We need 3,000 uprights a year for a brass-finished table lamp, each standing on the base and guiding a sliding arm. From its foot at 0, it takes a brazed plug, 22.5 mm in diameter, whose top lies at 8 mm, and its upper end at 391.5 mm screws into a collar with an M25 x 1 thread; the collar hides the top 16 mm, and its lowest 3 mm are plain. Inside, a plastic bush of 21.7 mm slides between plug and collar, past a flat wire brazed along the bore, and 50 N on the lamp's head, 229 mm off the axis, bends the column with 11.5 N m.

The bush sets the bore at 22 mm and the collar's thread sets the outside at 25, so the column is mild steel tube with a 1.5 mm wall. It is sawn, faced at both ends, bored and threaded, then polished and plated after brazing.

The foot is bored to 22.6 mm for 8 mm. That gives the plug a shoulder to stop against and a 0.05 mm gap for the braze. The thread is 13 mm long, so its run-out hides in the collar's plain lead.

The thread's root is the thinnest place, with about 0.9 mm of wall. Even if the whole 11.5 N m acted there, the stress would be about 33 MPa, which suits steel that brazing has left soft. A 0.5 mm chamfer starts the collar.

CAD program (FreeCAD, mm):

```python
"""Column."""

import FreeCAD as App
import Part
from FreeCAD import Vector

BASE_H = 28.5
BASE_SINK = 4
FLOOR_Z = BASE_H - BASE_SINK
COLUMN_D = 25  # its top is threaded M25 x 1
COLUMN_BORE = 22
COLUMN_SEAT_D = 22.6  # bored for the plug
COLUMN_SEAT_L = 8
COLLAR_H = 38
COLLAR_TOP = 438
COLLAR_SOCKET = 16  # takes the column's top
EDGE = 0.5  # chamfer of turned pieces
COLLAR_Z = COLLAR_TOP - COLLAR_H
COLUMN_TOP = COLLAR_Z + COLLAR_SOCKET
COLUMN_L = COLUMN_TOP - FLOOR_Z

column = Part.makeCylinder(COLUMN_D / 2, COLUMN_L)
top_edges = [e for e in column.Edges if e.BoundBox.ZMin > COLUMN_L - EDGE]
column = column.makeChamfer(EDGE, top_edges)
column = column.cut(Part.makeCylinder(COLUMN_BORE / 2, COLUMN_L + 2, Vector(0, 0, -1)))
column = column.cut(Part.makeCylinder(COLUMN_SEAT_D / 2, COLUMN_SEAT_L))

result = column
Part.show(result)
```
